- Behind each pair of bed knives in a granulator lies one rail, from which the knives are pushed and pulled until the gap to the rotor is 0.35 mm. Two a machine, 80 a year.
- Datum: rotor axis for distances outward, the knife beam's face for heights.
- Beam: M10 threads at 318.5 mm, at ±120 and ±360 mm from the middle.
- Knives: two, each 399 mm long and 25 mm thick, centred at ±200 mm. Their backs stand at 295 mm when new and at 287 mm when fully reground. M10 threads in the backs, at ±170 and ±230 mm, 12.5 mm high, take the pulling screws.
- At the front of the machine the screen bin's upper edge is drawn against the rail by two latches rated at 9 kN each. It stops 25 mm from the beam's face, 327 to 331 mm out.
- The cut pushes a knife back with 6.9 kN x 25 / 210 = 0.8 kN.
- Side plates 800 mm apart; dust.

I need a straight bar with holes in two directions, so I saw it from 25 x 25 mm bright C45. Its faces are good enough as bought: one lies on the beam, and the opposite one is the stop for the bin.

For each knife, two M12 threads run right through the rail, 115 mm to either side of the knife's middle. Turning one moves its own end of the edge most, but the far end goes about a quarter as far the other way (84.5 / 314.5), so both gaps are measured again after each turn. Their 25 mm of thread is two diameters, ample for 0.8 kN. Between them, two 11 mm holes let the M10 pulling screws through to the knife.

The rail begins at 306 mm, 11 mm behind a new knife.

Four M10 screws hold it to the beam. Their 10 mm heads sit in counterbores 11 mm deep, because the bin's edge closes against that face. At 780 mm it ends 10 mm short of each side plate.

The model, in CadQuery:

```python
"""Adjuster rail. Each knife is set between two screws that push it and two that pull it.

x runs outward from the rail's inner face, 306 mm from the rotor axis, y from the beam's face, and z along the rail from its middle.
"""

import cadquery as cq

CLEAR = {4: 4.5, 5: 5.5, 6: 6.6, 8: 9, 10: 11, 12: 13.5, 16: 17.5}  # ISO 273, medium
SIDES = (1, -1)  # right, left
HALF = 400
BED_T = 25
BED_X = HALF / 2
RAIL_U, BAR_L = (306, 331), 780
RAIL_SCREW_X, ADJUSTER_X = (-360, -120, 120, 360), (-315, -85, 85, 315)
PULL_PAIR = 60
PULL_X = [s * BED_X + k * PULL_PAIR / 2 for s in SIDES for k in SIDES]

wide = RAIL_U[1] - RAIL_U[0]
screw_face = cq.Workplane("ZX", origin=(wide / 2, BED_T, 0))
adjuster_face = cq.Workplane("YZ", origin=(wide, BED_T / 2, 0))

rail = (
    cq.Workplane("XY")
    .box(wide, BED_T, BAR_L, centered=(False, False, True))
    .copyWorkplane(screw_face)
    .pushPoints([(x, 0) for x in RAIL_SCREW_X])
    .cboreHole(CLEAR[10], 18, 11)
    .copyWorkplane(adjuster_face)
    .pushPoints([(0, x) for x in ADJUSTER_X])
    .hole(12)
    .copyWorkplane(adjuster_face)
    .pushPoints([(0, x) for x in PULL_X])
    .hole(CLEAR[10])
)

result = rail
```
